- Leads a hoist rope from a drum on a climbing carriage up to the mast head. 600 a year.
- It turns on a fixed, chromed 25 mm shaft and slides along it, following the rope across the drum.
- Collars of 40 mm diameter end the slide; their facing sides are 102 mm apart. The sheave needs 70 mm of travel.
- The 4 mm rope leaves vertically, its axis 32 mm from the shaft's axis, after turning through about 43 degrees.
- Rope pull is up to 1.7 kN at 0.1 m/s.
- A fixed bar runs parallel to the shaft, its near face 37.5 mm from the shaft's axis. A slack rope must not slip out between bar and sheave.
- Mortar dust and water; no greasing.

The rope presses the sheave on its shaft with 2 × 1.7 × sin 21.6° = 1.25 kN. On a 25 × 30 mm bore that is 1.7 MPa, which PA6 can take dry on chrome at this low speed.

Sliding freely decides the hub. The rope pushes sideways 32 mm from the axis, and a short hub would cock and jam. At 30 mm long, with friction near 0.3, 2 × 0.3 × 32 / 30 = 0.64 stays below 1, so it does not jam. That length leaves 72 mm of travel. The hub's diameter matches the collars' 40 mm.

The groove floor lies at 30 mm radius, which puts the rope's axis at 32. The rim reaches 36 mm, so only 1.5 mm remains to the bar and a 4 mm rope cannot escape. The bore is 25.4 mm to allow for wet swelling. Groove and bore are turned in one chucking from rod.

The part in OpenSCAD (millimetres):

```openscad
// Guide sheave.

$fn = 96;

SHEAVE_RIM = 4;
ROPE_D = 4;
GUIDE_R = 32;
GUIDE_SHAFT_D = 25;
GUIDE_HUB = 30;
COLLAR_D = 40;

radius = GUIDE_R;
hub = COLLAR_D;
hub_l = GUIDE_HUB;
bore = GUIDE_SHAFT_D + 0.4;

root = radius - ROPE_D / 2;
rim = radius + SHEAVE_RIM;
half = [
    [bore / 2, hub_l / 2],
    [hub / 2, hub_l / 2],
    [hub / 2, 7],
    [rim, 7],
    [rim, 4.5],
    [root, 1.25]
];

// Revolves (radius, z) corners about Z.
module turned(profile) {
    rotate_extrude()
        polygon(profile);
}

turned(concat(half, [for (i = [len(half) - 1 : -1 : 0]) [half[i][0], -half[i][1]]]));
```
